- Holds the bearings of a vertical lifting screw, which hangs from them with 6.1 kN.
- Heights are from the underside of the steel bridge that carries it. The bridge is 24.6 thick, with a 71 mm hole and four M6 threads on a 104 mm circle.
- The screw's true axis is set by its nut and may lie up to 0.3 mm off the hole's.
- Bearings: two angular contact, 25 x 52 x 15, stacked. Below them the screw is 32 thick; it is put in from underneath.
- On top sits a motor bell with a 120 mm flange and a spigot, 51.94 in diameter and 5.5 long, that must be centred on the bearings. The same four M6 screws clamp everything.
- Nothing may hang below the bridge, where buffers work.
- 50 a year.

All working faces are round and share one axis, so the housing is turned from C45, in two chuckings, and then drilled.

A 120 x 18 flange rests on top of the bridge. The hanging load therefore presses the flange down and never pulls on the screws. The body below it is 70 in diameter: in the 71 mm hole it can move 0.5 mm each way and find the nut's axis before the screws are tightened. The 6.6 mm screw holes allow the 0.3 mm each way that the axis needs.

The bearings stand on a 7 mm floor with a 42 mm hole, which leaves 5 mm round the screw. Shear in the floor is 6.1 kN / (π x 52 x 7) = 5 MPa.

The 52 mm bore is 35.6 deep. Two bearings take 30 and the bell's spigot 5.5, so the spigot is centred by the same bore and stops 0.1 mm above them.

The part in CadQuery (millimetres):

```python
"""Bearing housing."""

import cadquery as cq

THICK, GROUND = 25, 0.2  # the bridge's plate, and what is ground off each face
BRIDGE_T = THICK - 2 * GROUND
LIFT_BEARING = (25, 52, 15)  # 7205
HOUSING_D, HOUSING_FLANGE, HOUSING_FLOOR, HOUSING_PCD = 70, (120, 18), (42, 7), 104
CLEAR = {3: 3.4, 4: 4.5, 5: 5.5, 6: 6.6, 8: 9, 10: 11, 12: 13.5}  # clearance holes


def turned(profile):
    """Revolves points (diameter, height) about z."""
    return cq.Workplane("XZ").polyline([(d / 2, h) for d, h in profile]).close().revolve(360, (0, 0), (0, 1))


HOUSING_L = BRIDGE_T + HOUSING_FLANGE[1]
HOUSING_OUTSIDE = [(HOUSING_D - 2, 0), (HOUSING_D, 1), (HOUSING_D, BRIDGE_T), (HOUSING_FLANGE[0], BRIDGE_T), (HOUSING_FLANGE[0], HOUSING_L)]
HOUSING_INSIDE = [(LIFT_BEARING[1] + 2, HOUSING_L), (LIFT_BEARING[1], HOUSING_L - 1), (LIFT_BEARING[1], HOUSING_FLOOR[1]), HOUSING_FLOOR, (HOUSING_FLOOR[0], 0)]

result = (
    turned(HOUSING_OUTSIDE + HOUSING_INSIDE)
    .faces(">Z")
    .workplane(origin=(0, 0, 0))
    .polarArray(HOUSING_PCD / 2, 45, 360, 4)
    .hole(CLEAR[6])
)
```
